A robot-joint reducer ends at its back in a plate that carries one main bearing and the lower ends of three crankshafts. Take z = 0 as the back; nothing may stand behind it.

1. Three posts end at z = 29.5, at 30°, 150° and 270°. Each is tapped M16 at (74, ±14.5) mm from the axis along its own direction. The screws, with heads 24 × 16 mm, pull 100 kN each.
2. Taper pins 10 × 50 mm, 1:50, run on into the posts at radius 54 mm, but 52 mm at 150°.
3. Main bearing inner ring: bore 195 mm, z = 9.5 to 25.5, with a 2 mm ground spacer behind it. It brings 19.6 kN towards the back.
4. Crank bearing cups, 52 × 18 mm, at radius 63 mm, 90°, 210° and 330°, backs at z = 8.5. They are pressed in from the back and held there.
5. Half the joint's torque passes: 1,568 N m, or 7,840 in a stop.
6. Yearly need: 2,000.

The screws decide the metal. Each presses 100 kN on the ring between its 24 mm head and a 17.5 mm hole, 212 mm², which is 472 MPa. C45 bears that. The blank is forged with its four large bores pierced, then turned and milled.

Counterbores of 26 × 17 mm sink the heads 1 mm below the back and leave 12.5 mm under them. A lip of 216 × 7.5 mm backs the spacer and takes the bearing's thrust.

The cup bores are 0.02 mm tight, so the cups stay put when the torque reverses. They run right through, with a circlip groove near the back, so each cup can be pressed in from there to set its preload and then locked over a ground spacer.

The taper seats, bearing seat and crank bores are finished with the plate screwed to its posts, because the cranks need both ends in line. Plate and posts stay a matched pair.

The part in CadQuery (millimetres):

```python
"""End plate."""

import math
import cadquery as cq

MODULE = 3
PINION_TEETH = 10
GEAR_TEETH = 32
CRANKS = 3
CRANK_R = MODULE * (PINION_TEETH + GEAR_TEETH) / 2
CRANK_ANGLE = 90  # the first crank, from +x
LAND_ANGLE = CRANK_ANGLE + 180  # the first land and post, opposite it
PLATE_LIP_H = 7.5
SPACER_T = 2  # main and crank spacers, each ground to its measured stack
MAIN_W = 20
PIN_ZONE = 45  # between the main bearings
LOW_Z = PLATE_LIP_H + SPACER_T + MAIN_W  # the case's lower shoulder, and the joint of posts and end plate
HIGH_Z = LOW_Z + PIN_ZONE  # the case's upper shoulder, and the carrier's underside
MID_Z = (LOW_Z + HIGH_Z) / 2
EDGE = 1  # outside chamfers and large lead-ins
LEAD = 0.5  # small lead-ins
RELIEF_W = 3  # grinding reliefs
RELIEF_DEPTH = 0.3
SEAT_PRESS = 0.02  # on the diameter: cones on m5 journals and cups in N6 bores, so that neither shifts when the torque reverses
MAIN_PRESS = 0.05  # the main bearings' m5 seats
DRILL_POINT = 140
RECESS_H = 3
POCKET_Z = 104
CENTRE_BORE_D = 50
POST_OUT = 74  # the two outer corners of a post, where its screws stand
POST_HALF = 14.5
POST_IN = 59  # its inner corner
PLATE_LIP_D = 216
SCREW_HOLE_D = 17.5
SCREW_BORE_D = 26
SCREW_BORE_L = 17
TAPER_PIN_R = (54, 54, 52)  # one stands further in, so that the matched halves go together one way only
TAPER_PIN_D = 10  # ISO 8736, at the small end
TAPER_PIN_L = 50
TAPER_PIN_Z = 3
TAPER_PIN_PRESS = 0.005  # driven 0.25 past first contact; 14 kN at most draws it again
TAPER = 1 / 50
TAPER_SEAT_L = 25  # in the post
TAPER_DRILL_D = 9.8
TAPER_DRILL_L = 29
VENT_D = 6.6  # lets air and grease out from behind each pin
ECCENTRIC_W = PIN_ZONE / 2 - RECESS_H
WASHER_T = 2
CONE_OFFSET = ECCENTRIC_W + WASHER_T  # from the middle to each cone's back
MAIN_BORE = 195
TAPER_OD = 52
TAPER_T = 22
CUP_SEAT_D = TAPER_OD - SEAT_PRESS
CUP_OFFSET = CONE_OFFSET + TAPER_T  # from the middle to each cup's back
BORE_CLIP_T = 2
BORE_CLIP_SLOT = 2.15
BORE_CLIP_GROOVE_D = 55
LOW_CLIP_Z = MID_Z - CUP_OFFSET - SPACER_T - BORE_CLIP_T


def polar(radius, angle):
    return (radius * math.cos(math.radians(angle)), radius * math.sin(math.radians(angle)))


def turned(point, angle):
    return polar(math.hypot(*point), math.degrees(math.atan2(point[1], point[0])) + angle)


CRANK_ANGLES = [CRANK_ANGLE + 360 * k / CRANKS for k in range(CRANKS)]
LAND_ANGLES = [LAND_ANGLE + 360 * k / CRANKS for k in range(CRANKS)]
CRANK_AT = [polar(CRANK_R, a) for a in CRANK_ANGLES]
POST_CORNERS = [(POST_IN, 0), (POST_OUT, -POST_HALF), (POST_OUT, POST_HALF)]
SCREW_AT = [turned(corner, a) for a in LAND_ANGLES for corner in POST_CORNERS[1:]]
TAPER_PIN_AT = [polar(r, a) for r, a in zip(TAPER_PIN_R, LAND_ANGLES)]


def section(points):
    """A half section, to be revolved about z."""
    return cq.Workplane("XZ").polyline(points).close()


def point_of(diameter, angle=DRILL_POINT):
    """The length of a drill's or countersink's cone."""
    return diameter / 2 / math.tan(math.radians(angle / 2))


def taper_r(z):
    """The radius of a taper pin's seat at this height."""
    return (TAPER_PIN_D - TAPER_PIN_PRESS + (TAPER_PIN_Z + TAPER_PIN_L - z) * TAPER) / 2


def taper_seat():
    """One pin's seat through end plate and post: a lead-in, one unbroken cone, the drill's end and the vent."""
    drill, vent, end, deep = TAPER_DRILL_D / 2, VENT_D / 2, LOW_Z + TAPER_SEAT_L, LOW_Z + TAPER_DRILL_L
    return section([(0, 0), (taper_r(0) + LEAD, 0), (taper_r(LEAD), LEAD), (taper_r(end), end), (drill, end), (drill, deep),
                    (vent, deep + point_of(TAPER_DRILL_D - VENT_D)), (vent, POCKET_Z), (0, POCKET_Z)]).revolve(360, (0, 0, 0), (0, 1, 0))


def crank_bore(low, high, groove):
    """The bore for a bearing's cup, with a lead-in at each end and its circlip's groove."""
    r, g = CUP_SEAT_D / 2, BORE_CLIP_GROOVE_D / 2
    return section([(0, low), (r + LEAD, low), (r, low + LEAD), (r, groove), (g, groove), (g, groove + BORE_CLIP_SLOT),
                    (r, groove + BORE_CLIP_SLOT), (r, high - LEAD), (r + LEAD, high), (0, high)]).revolve(360, (0, 0, 0), (0, 1, 0))


def main_seat(shoulder, way):
    """A main bearing's seat, from its shoulder to its lead-in; way is +1 if it rises from the shoulder."""
    r, end = (MAIN_BORE + MAIN_PRESS) / 2, LOW_Z if way > 0 else HIGH_Z
    return [(r - RELIEF_DEPTH, shoulder), (r - RELIEF_DEPTH, shoulder + way * RELIEF_W), (r, shoulder + way * RELIEF_W), (r, end - way * EDGE), (r - EDGE, end)]


bore, lip = CENTRE_BORE_D / 2, PLATE_LIP_D / 2
plate = section([(bore, LOW_Z), (bore, EDGE), (bore + EDGE, 0), (lip - EDGE, 0), (lip, EDGE), (lip, PLATE_LIP_H),
                 *main_seat(PLATE_LIP_H, 1)]).revolve(360, (0, 0, 0), (0, 1, 0))

crank = crank_bore(0, LOW_Z, LOW_CLIP_Z)
for x, y in CRANK_AT:
    plate = plate.cut(crank.translate((x, y, 0)))

# the screws enter from below; the YX plane faces down, with its axes swapped
screws = [(y, x) for x, y in SCREW_AT]
plate = (
    plate.copyWorkplane(cq.Workplane("YX"))
    .pushPoints(screws)
    .cboreHole(SCREW_HOLE_D, SCREW_BORE_D, SCREW_BORE_L, LOW_Z)
    .pushPoints(screws)
    .cskHole(SCREW_HOLE_D, SCREW_BORE_D + 2 * LEAD, 90, LOW_Z)
)

seat = taper_seat()
for x, y in TAPER_PIN_AT:
    plate = plate.cut(seat.translate((x, y, 0)))

result = plate
```
